We need a threaded anchor for the underside of a sandwich deck, where a levelling stud pushes up with as much as 1,530 N.

Heights run upward from the deck's lower face. The bottom skin is 4 mm of stainless steel with a 36.4 mm hole. Above it, the honeycomb has a 44 mm hole, and potting paste is injected to a height of 52 mm before the anchor is pressed in from below.

The stud is stainless steel, M12 × 1. Its tip stands at 20 mm in mid travel, and it moves 5 mm each way by spanner under load. A locknut 18 mm across flats and 6 mm high closes against the anchor's lower face. That face may hang 4 mm below the deck at most, as the stud's shoulder comes up to 10 mm below the deck at the end of its travel. Each deck has three, so six a year.

The stud turns under load, and stainless in bronze doesn't gall as it might in a stainless thread. So the anchor is turned from phosphor bronze.

Its shank is 36 mm across, a close fit in the skin's hole, which locates it. That leaves 4 mm all round for potting in the core. It reaches 45 mm up, so paste also covers its end.

A collar of 50 × 4 mm bears on the skin from below. The stud's push closes this joint: 1,530 N over 920 mm² is 1.7 MPa, even if the potting carried nothing.

The M12 × 1 thread is 32 mm deep from the collar's face. The stud's tip enters 29 mm at the end of its travel, and still 19 mm at the other end. The hole is blind, which keeps paste out of the thread.

The model, in build123d:

```python
"""Support insert."""

from collections import defaultdict
from build123d import *

UP = Vector(0, 0, 1)
ON_BASE = (Align.CENTER, Align.CENTER, Align.MIN)
COARSE = {3: 0.5, 4: 0.7, 5: 0.8, 6: 1, 8: 1.25, 10: 1.5, 12: 1.75}  # ISO 261 pitches
LEAD_IN = 0.5
STUD_THREAD = 12
STUD_PITCH = 1
INSERT_D, INSERT_L, INSERT_COLLAR_D, INSERT_COLLAR_H, INSERT_THREAD_L = 36, 45, 50, 4, 32
THREADS = defaultdict(list)


def thread(name, male, d, pitch, start, end):
    THREADS[name].append({"male": male, "d": d, "pitch": pitch, "from": list(Vector(start)), "to": list(Vector(end))})


def holes(d, places, way, depth):
    """Flat-bottomed holes from each place along way."""
    with Locations(*[Plane(origin=Vector(place), z_dir=way) for place in places]):
        Cylinder(d / 2, depth, align=ON_BASE, mode=Mode.SUBTRACT)


def tapped(name, d, places, way, depth, blind=False, pitch=None):
    """Threads at their major diameter; a blind one is drilled three pitches deeper."""
    pitch = pitch or COARSE[d]
    holes(d, places, way, depth)
    if blind:
        holes(d - pitch, places, way, depth + 3 * pitch)
    for place in places:
        thread(name, False, d, pitch, place, Vector(place) + way * depth)


def half_section(*points, dome=None):
    """A turned outline from (diameter, z) points; with dome, its first edge is an arc of that radius."""
    points = [(d / 2, z) for d, z in points]
    with BuildSketch(Plane.XZ) as section:
        with BuildLine():
            if dome:
                RadiusArc(points[0], points[1], dome)
            Polyline(*points[bool(dome):], points[0])
        make_face()
    return section.sketch


def insert_shank(play=0):
    return (INSERT_D + play, 0), (INSERT_D + play, INSERT_L - 1), (INSERT_D + play - 2, INSERT_L), (0, INSERT_L)


with BuildPart() as part:
    revolve(half_section((0, -INSERT_COLLAR_H), (INSERT_COLLAR_D - 1, -INSERT_COLLAR_H), (INSERT_COLLAR_D, LEAD_IN - INSERT_COLLAR_H), (INSERT_COLLAR_D, 0), *insert_shank()), Axis.Z)
    tapped("Support insert", STUD_THREAD, [(0, 0, -INSERT_COLLAR_H)], UP, INSERT_THREAD_L, blind=True, pitch=STUD_PITCH)

result = part.part
```
